- Job: one of four arms that pull open the corners of a 500 mm square membrane antenna on a small satellite. It is stowed wound round a hub and must straighten by its own strain, with at least 10 N mm.
- Datum: x runs outward from the hub's axis; the seat is a face of the hub, 10 mm from that axis.
- The seat is flat from x = -9.1 to 5, then falls away on a 15 mm radius, on which the arm is wound.
- Two 2 mm dowels stand in the seat at x = -6 and 4, with an M2 screw at x = -1. A clamp presses the middle of the arm down.
- A hub flange lies 9 mm to one side of the arm's middle line.
- An end fitting is pinned on at x = 382 (2 mm pin) and reaches to x = 389. Its peg, at x = 385, is pulled inward with 0.5 N.
- Vacuum, sun and shadow; months in storage wound up.
- Eight a year.

The arm has to be flat when wound and stiff when straight. A curved spring tape does both, with no joint.

The section is a 3 mm flat crown with two wings of R14 over 30°, 0.08 mm thick. Flattened, it is 3 + 2 × 7.35 = 17.7 mm wide, which just passes the flange at 9 mm from its middle.

- Stress on the 15 mm radius: 200,000 × 0.04 / 0.91 × (1/15 + 0.3/14) = 775 MPa. That calls for hardened strip, so I take 420 stainless, laser-cut and formed soft, then hardened.
- Torque: 9.4 N mm × 1.05 rad × 1.3 = 13 N mm, over the 10 asked.

The tape runs from x = -9 to 389. The dowel holes are reamed to 2.02 mm, and a 2 mm dowel may be as thin as 1.986 mm (h8): over their 10 mm spacing, the play lets the peg, 386 mm from their middle, wander 0.034 / 10 × 386 = 1.3 mm to either side. The screw and the end pin only hold, so their holes are 2.2 mm.

The model, in build123d:

```python
"""Boom."""

import math
from build123d import *

CLEAR = {2: 2.2, 2.5: 2.7, 3: 3.4, 4: 4.5, 5: 5.5}
TAPE, TAPE_CROWN, TAPE_RADIUS, TAPE_WING = 0.08, 3, 14, 30  # 13 N mm as it unwinds; straight, it bears 4 N
BOOM_ROOT, BOOM_END = -9, 389
ROOT_PIN_HOLE = 2.02
ROOT_PINS, ROOT_SCREW = (-6, 4), -1
TIP_LENGTH = 14

reach = 2 * TAPE_RADIUS
edge = (TAPE_CROWN / 2 + reach * math.sin(math.radians(TAPE_WING)), TAPE + TAPE_RADIUS - reach * math.cos(math.radians(TAPE_WING)))
with BuildPart() as boom:
    with BuildSketch(Plane.YZ.offset(BOOM_ROOT)):
        with Locations((0, TAPE + TAPE_RADIUS)):
            SlotCenterToCenter(TAPE_CROWN, 2 * (TAPE_RADIUS + TAPE))
            SlotCenterToCenter(TAPE_CROWN, 2 * TAPE_RADIUS, mode=Mode.SUBTRACT)
        Polygon((-edge[0], edge[1]), edge, (TAPE_CROWN / 2, TAPE + TAPE_RADIUS), (-TAPE_CROWN / 2, TAPE + TAPE_RADIUS), align=None, mode=Mode.INTERSECT)
    extrude(amount=BOOM_END - BOOM_ROOT)
    with Locations((ROOT_SCREW, 0), (BOOM_END - TIP_LENGTH / 2, 0)):
        Hole(CLEAR[2] / 2)
    with Locations(*[(x, 0) for x in ROOT_PINS]):
        Hole(ROOT_PIN_HOLE / 2)

result = boom.part
```
